A 20 kg spool of welding wire hangs beside a robot on an overhung axle, one per robot, 300 robots a year.

The axle mounts on an upright steel plate, 10 thick, with four 6.6 mm holes on Ø38. A 2 mm plastic dish lies between, with steel sleeves at the holes, and the screws come from behind the plate. A plastic hub turns on the axle: bore 16, 84 long, with a flat inner end that rubs on the axle's shoulder. At its outer end a washer (10.5 bore, 2 thick), a spring 11 long as fitted and an M10 lock nut 11.4 high press it inwards, so that the spool doesn't run on when the wire stops. The hub wears with time, and the spring must follow.

The spool's weight acts about 56 mm out from the rubbing face. The shop is dusty.

The load is 200 N × 56 mm = 11.2 N m where the journal leaves its flange. At Ø15.9 the section modulus is 395 mm³, so the stress is 28 N/mm². Plain C45 has plenty in hand. One turned piece, zinc plated, avoids a joint at the most loaded spot.

The flange is Ø52 and 10 thick. Its back bolts to the plate through four M6 threads, and its front is the face on which the hub rubs. M6 × 20 screws engage 8 mm after plate and sleeve. The threads run right through and open in the rubbing face, where sharp edges would shave the plastic hub. Each therefore has a 90° countersink to Ø7 on that face, 1 deep from the thread's 5 mm core and free of burrs. The screws end 2 below the face, so they lose no thread to it.

The journal runs 0.1 mm under the hub's bore. It is 82 long, 2 mm shorter than the hub. The washer therefore always rests on the hub and never on the axle's step, and the spring can follow 2 mm of wear. Beyond the step an M10 thread 28 long takes washer, spring and nut, 24.4 in all.

The part in build123d (millimetres):

```python
"""Spool axle, drawn standing: z runs along it, away from the plate. The flange's back is z = 0, and the hub rubs at z = 10."""

import math
from typing import NamedTuple
from build123d import *

class Holes(NamedTuple):
    """A pattern of holes in a face. kind: through, blind, tap, tap through or ream; "flat" for a flat floor, "jig" if it is reamed right down. sink: a counterbore (d, depth)."""
    face: Plane
    spots: list
    d: float
    depth: float
    kind: str = "through"
    sink: tuple = (0, 0)
    fine: float = 0

    @property
    def pitch(self):
        return self.fine or PITCH[self.d]

    @property
    def drill(self):
        return round(self.d - self.pitch + 0.01, 1) if "tap" in self.kind else round(self.d - (0.2 if self.d <= 13 else 0.5) * ("ream" in self.kind), 1)

    @property
    def drill_depth(self):
        return self.depth + (3 * self.pitch if self.kind == "tap" else {"tap flat": 4, "ream": 1.5, "ream flat": 1.5}.get(self.kind, 0))


class Seat(NamedTuple):
    """Round steps (d, depth, lead-in) in a face, widest first. All that stands up to 'over' above the face goes too."""
    face: Plane
    steps: list
    over: float = 6
    spots: list = [(0, 0)]


class Flat(NamedTuple):
    """A milled face, w by h with corners r, cleared up to 'over' above it."""
    face: Plane
    w: float
    h: float
    r: float
    over: float = 6


def side(out, x=0, y=0, z=0):
    """The face through (x, y, z) that looks along 'out'. Across it lie y and z, x and z, or x and y."""
    normal = {"X": (1, 0, 0), "Y": (0, 1, 0), "Z": (0, 0, 1)}[out[1]]
    return Plane((x, y, z), (0, 1, 0) if out[1] == "X" else (1, 0, 0), Vector(normal) * (1 if out[0] == "+" else -1))


def polar(radius, angle):
    return radius * math.cos(math.radians(angle)), radius * math.sin(math.radians(angle))


def ring(circle, count, start=None):
    """Spots evenly round a circle, half a step off the axes unless 'start' says otherwise."""
    return [polar(circle / 2, (180 / count if start is None else start) + k * 360 / count) for k in range(count)]


def grid(w, h):
    return [(u * w / 2, v * h / 2) for u, v in ((1, 1), (-1, 1), (-1, -1), (1, -1))]


PITCH = {3: 0.5, 4: 0.7, 5: 0.8, 6: 1, 8: 1.25, 10: 1.5, 12: 1.75, 16: 2}
ONE = [(0, 0)]
POINT = 0.3  # a 118 degree drill point, in diameters
AXLE_SPOTS = ring(38, 4)
SPOOL_AXLE = [(0, 0), (52, 0, 0.5), (52, 10, 0.5), (16 - 0.1, 10), (16 - 0.1, 92, 0.5), (10, 92), (10, 120, 1), (0, 120)]
AXLE_TAPS = Holes(side("-Z"), AXLE_SPOTS, 6, 10, "tap through")
AXLE_SINKS = Seat(side("+Z", z=10), [(AXLE_TAPS.drill, 2, 1)], 1, AXLE_SPOTS)  # 90 degrees, 7 wide and free of burrs, so that the threads don't shave the hub


def broken(points):
    """An outline of (d, z) or (d, z, chamfer) as plain (radius, z) corners."""
    corners, out = [Vector(p[0] / 2, p[1]) for p in points], []
    for k, (p, here) in enumerate(zip(points, corners)):
        ends = [corners[k - 1], corners[(k + 1) % len(corners)]]
        out += [here + (end - here).normalized() * p[2] for end in ends] if len(p) > 2 and p[2] else [here]
    return [(v.X, v.Y) for v in out]


def half_section(points, plane=Plane.XY):
    """The face that, turned about the plane's z, gives the round piece with this outline."""
    return Face(Wire.make_polygon([plane.from_local_coords((r, 0, z)) for r, z in broken(points)]))


def lathed(points, plane=Plane.XY):
    """The solid of revolution about the plane's z."""
    return Solid.revolve(half_section(points, plane), 360, Axis(plane.origin, plane.z_dir))


def outline(points, plane=Plane.XY):
    """A face from corners (u, v) or (u, v, radius)."""
    face = Face(Wire.make_polygon([(p[0], p[1], 0) for p in points]))
    for p in points:
        if len(p) > 2:
            face = face.fillet_2d(p[2], [v for v in face.vertices() if math.dist((v.X, v.Y), p[:2]) < 1e-6])
    return plane * (face if face.normal_at().Z > 0 else -face)


def plate(w, h, r, plane=Plane.XY):
    return outline([(*p, r) for p in grid(w, h)], plane)


def cutter(feature):
    """What the tools take away at one spot of a feature."""
    if isinstance(feature, Flat):
        return Solid.extrude(plate(feature.w, feature.h, feature.r), (0, 0, feature.over))
    if isinstance(feature, Seat):
        points, top = [(0, feature.over)], feature.over
        for d, depth, lead in feature.steps:
            mouth = min(top, 0)
            points += [(d + 2 * lead, top)] * (top > mouth or not lead) + [(d + 2 * lead, mouth), (d, mouth - lead)] * bool(lead) + [(d, -depth)]
            top = -depth
        return lathed([*points, (0, top)])
    wide, deep = feature.sink
    points = [(0, 0), (wide, 0), (wide, -deep), (feature.d, -deep)] if wide else [(0, 0), (feature.d, 0)]
    if "through" in feature.kind:
        return lathed([*points, (feature.d, -feature.depth - 1), (0, -feature.depth - 1)])
    if "blind" not in feature.kind:
        points += [(feature.d, -feature.depth), (feature.drill, -feature.depth)]
    points += [(feature.drill, -feature.drill_depth), (0, -feature.drill_depth - POINT * feature.drill * ("flat" not in feature.kind))]
    return lathed(list(dict.fromkeys(points)))


def places(feature):
    return [feature.face.location * Pos(*spot) for spot in (ONE if isinstance(feature, Flat) else feature.spots)]


def machine(*features):
    """Cuts faces, seats and holes out of the piece that is being built."""
    for feature in features:
        with Locations(*places(feature)):
            add(cutter(feature), mode=Mode.SUBTRACT)


def turned(points, *features):
    """A piece from the lathe, with the holes that are drilled in it afterwards."""
    with BuildPart() as piece:
        revolve(half_section(points), Axis.Z)
        machine(*features)
    return piece.part


result = turned(SPOOL_AXLE, AXLE_TAPS, AXLE_SINKS)
```
